- Pivot of a belt tensioner's arm. It turns with the arm and ties it to a damper plate behind the housing, for good.
- Datum: the damper plate's rear face; heights run forward.
- Arm, aluminium: 14 mm hole from height 45 to 58, then a 20 mm counterbore to 62. Nothing may stand proud of 62.
- Two PTFE-lined bushes, 14 mm bore, between heights 5.7 and 44; their middles are at 14.7 and 35.
- Plate: 3 mm steel, its centre between heights 1.8 and 4.8, with a hole 10 mm across flats, hexagonal. Nothing may stand behind height 0.
- Spring: pulls arm and plate apart with 580 N. Damper: 6 N m between plate and arm.
- Belt: up to 680 N sideways at height 76.25.
- Spray and road salt; 60,000 a year.

The worst bending is at the front bush: 680 N x 41.25 mm = 28 N m, or 105 MPa in a 14 mm shaft. Mild steel is enough, and a permanent joint needs a soft tail. I choose cold-heading steel C10C, formed without cutting at 60,000 a year.

A 19 mm head, 4 mm high, fills the counterbore's depth and carries the spring's pull. Below it a knurl of 14.08 mm presses into the arm's 14 mm hole and takes the damper's torque.

The journal is 13.97 mm, which leaves 0.03 mm of play in the bushes. Against salt the shaft is zinc-plated, all but the journal: there zinc would soon wear off, and bare steel would rust and tear the bushes' lining. The journal gets hard chrome instead, ground to size with 0.025 mm left on.

At height 4.8 a shoulder seats the plate, and a hexagonal neck drives it. The tail is riveted over into a head 12 mm across and 1.3 mm high, which ends 0.5 mm inside the plate's rear face.

The model, in CadQuery:

```python
"""Pivot shaft. Headed pivot, knurled in the arm, with its tail riveted over the plate."""

import math

import cadquery as cq

CHAMFER = 0.5
ARM_FRONT = 62
HUB_END = 45
DIMPLE_DEPTH = 1.8
RIVET_D, RIVET_TOP, RIVET_MARK_D = 12, 0.5, 8.4
PLATE_T, NECK_AF = 3, 10  # a hexagon on the shaft drives the plate
JOURNAL_D = 13.97
KNURL_D = 14.08
HEAD_D = 19
HEAD_H = 4

shoulder, seat = DIMPLE_DEPTH + PLATE_T, ARM_FRONT - HEAD_H

shaft = (
    cq.Workplane("XZ")
    .polyline([
        (0, shoulder), (JOURNAL_D / 2 - 0.3, shoulder), (JOURNAL_D / 2, shoulder + 0.8), (JOURNAL_D / 2, HUB_END),
        (KNURL_D / 2, HUB_END + CHAMFER), (KNURL_D / 2, seat), (0, seat),
    ])
    .close()
    .revolve(360, (0, 0, 0), (0, 1, 0))
)
head = (
    cq.Workplane("XY", origin=(0, 0, seat))
    .circle(HEAD_D / 2)
    .extrude(HEAD_H)
    .faces(">Z").edges().fillet(0.8)
)
neck = (
    cq.Workplane("XY", origin=(0, 0, DIMPLE_DEPTH))
    .polygon(6, NECK_AF / math.cos(math.pi / 6))
    .extrude(PLATE_T)
)
rivet = (
    cq.Workplane("XY", origin=(0, 0, RIVET_TOP))
    .circle(RIVET_D / 2)
    .extrude(DIMPLE_DEPTH - RIVET_TOP)
    .faces("<Z").edges().fillet(1)
)
rivet_mark = cq.Workplane("XY", origin=(0, 0, RIVET_TOP)).circle(RIVET_MARK_D / 2).extrude(0.15)

result = shaft.union(head).union(neck).union(rivet).cut(rivet_mark)
```
